A 500 A welding torch is held in an aluminium clamp at the end of a robot arm, and no welding current may reach that clamp. We need what goes between them. The torch's barrel is 22 mm across. The clamp is 30 long with a 26 bore, and is split lengthwise into halves with a 1 mm gap on both sides.

At the front, the torch widens to a plastic grip 38 across. A 3 mm steel pin stands 6 out of the clamp's front face, 16 from the axis and square to the split. It enters the grip and sets the torch's angle, so leave it free.

The voltage is up to 100 V DC. The torch is water-cooled and weighs about half a kilo, and the clamp must grip it firmly through your piece. 300 a year.

The clamp leaves 2 mm between its bore and the torch, so this is a thin sleeve: 22 inside, 26 outside and 30 long. Acetal insulates 100 V easily at that thickness, turns cleanly and is tough enough to be squeezed. Water cooling keeps the barrel within what it stands.

A closed sleeve would resist the clamp instead of passing its grip on. I slit it along its whole length, 2.5 mm wide, so it closes onto the barrel. The slit lies at one of the clamp's gaps, square to the pin. Only 2 mm of air insulates there, so it must be kept clean. So must the clamp's back face: the sleeve ends flush with it, and the barrel lies 2 mm from the aluminium all round.

At the front a collar, 32 across and 2 thick, keeps the grip off the clamp's face and stops the sleeve from sliding back through. The pin passes through a 3.2 mm slot in the collar, open to the outside, which also stops the sleeve from turning. A 3 mm slot would have no play on the 3 mm pin, which must stay free. This one clears it by 0.1 on each side and at its round end.

The model, in CadQuery:

```python
"""Torch insulator."""

import cadquery as cq

FINE_LEAD = 0.3
CLAMP_HEIGHT = 30
TORCH_BARREL = 22
INSULATOR = 26
INSULATOR_COLLAR = (32, 2)
TORCH_PIN, TORCH_PIN_X = (3, 12), -16  # stands half in the clamp, and clocks the insulator and the torch's plastic grip
TORCH_PIN_PLAY = 0.2  # in the collar's slot, which leaves the pin free

collar, thick = INSULATOR_COLLAR

bush = (
    cq.Workplane("XY")
    .circle(INSULATOR / 2)
    .circle(TORCH_BARREL / 2)
    .extrude(CLAMP_HEIGHT)
    .faces("<Z")
    .edges()
    .chamfer(FINE_LEAD)
)
bush = bush.union(
    cq.Workplane("XY", origin=(0, 0, CLAMP_HEIGHT))
    .circle(collar / 2)
    .circle(TORCH_BARREL / 2)
    .extrude(thick)
)

# slit, so that the clamp closes it on the torch
slit = cq.Workplane("XY").box(2.5, INSULATOR, 2 * CLAMP_HEIGHT, centered=(True, False, False))

pin_width = TORCH_PIN[0] + TORCH_PIN_PLAY
pin_slot = (
    cq.Workplane("XY", origin=(TORCH_PIN_X - 2, 0, CLAMP_HEIGHT))
    .slot2D(4 + pin_width, pin_width)
    .extrude(thick)
)

result = bush.cut(slit).cut(pin_slot)
```
